We need the piece that joins a prosthetic hand to the wrist unit of the forearm.

Take the hand's flat wrist face as datum. On the hand's side, the aluminium base has a recess 30 mm in diameter and 3 mm deep, open at that face. In its floor are three M3 threads on a 21 mm circle, at 60°, 180° and 300°. On the other side is a 1/2-20 UNF socket, 15 mm deep. The wrist unit's face must bear flat on the hand's, so nothing but the threaded end may stand above the datum.

The worst load is a 100 N knock across a fingertip of the open hand, 155 mm from the face. The wearer screws the hand on and off, and sweat gets in. Every gram counts. Yearly need: 1,500.

The knock gives 100 × 155 = 15.5 N m at the wrist, on a thread that is used often and gets wet. I turn the piece from 303 stainless steel, which cuts a clean thread and resists sweat.

A 3 mm flange fills the recess, 0.06 mm under its diameter so that it centres the thread. Three countersunk screws hold it, with their heads flush with the wrist face. The thread stands out 13 mm, 2 mm short of the socket's floor. A relief, 11 mm in diameter and 2.5 mm long, lets it screw right up to the face.

A 7 mm bore runs through to save weight. The relief is then the weakest section: 15,500 N mm / 109 mm³ = 142 MPa, even if the faces carried nothing. Three 7 mm holes between the screws lighten the flange further.

CAD program (CadQuery, mm):

```python
"""Stud. 1/2-20 UNF. Built with its flange's outer face on z = 0 and its thread upward."""

import cadquery as cq

LEAD = 0.3
SCREW_CLEAR = 3.2
SINK_D = 6.8
STUD_D = 12.7
STUD_L = 13
STUD_BORE, STUD_RELIEF_D, STUD_RELIEF_L = 7, 11, 2.5
FLANGE_D, FLANGE_T, FLANGE_PLAY, FLANGE_PCD, FLANGE_HOLE_D = 30, 3, 0.06, 21, 7  # a hole between each two screws lightens it

stud = (
    cq.Workplane("XY")
    .circle((FLANGE_D - FLANGE_PLAY) / 2)
    .extrude(-FLANGE_T)
    .edges("%CIRCLE")
    .chamfer(LEAD)
    .faces(">Z")
    .workplane()
    .circle(STUD_RELIEF_D / 2)
    .extrude(STUD_RELIEF_L)
    .faces(">Z")
    .workplane()
    .circle(STUD_D / 2)
    .extrude(STUD_L - STUD_RELIEF_L)
    .faces(">Z")
    .edges()
    .chamfer((STUD_D - STUD_RELIEF_D) / 2)
    .faces(">Z")
    .workplane()
    .hole(STUD_BORE)
)

stud = (
    stud.copyWorkplane(cq.Workplane("XY"))
    .polarArray(FLANGE_PCD / 2, 60, 360, 3)
    .cskHole(SCREW_CLEAR, SINK_D, 90, FLANGE_T + 1)
    .polarArray(FLANGE_PCD / 2, 0, 360, 3)
    .hole(FLANGE_HOLE_D, FLANGE_T)
)

result = stud
```
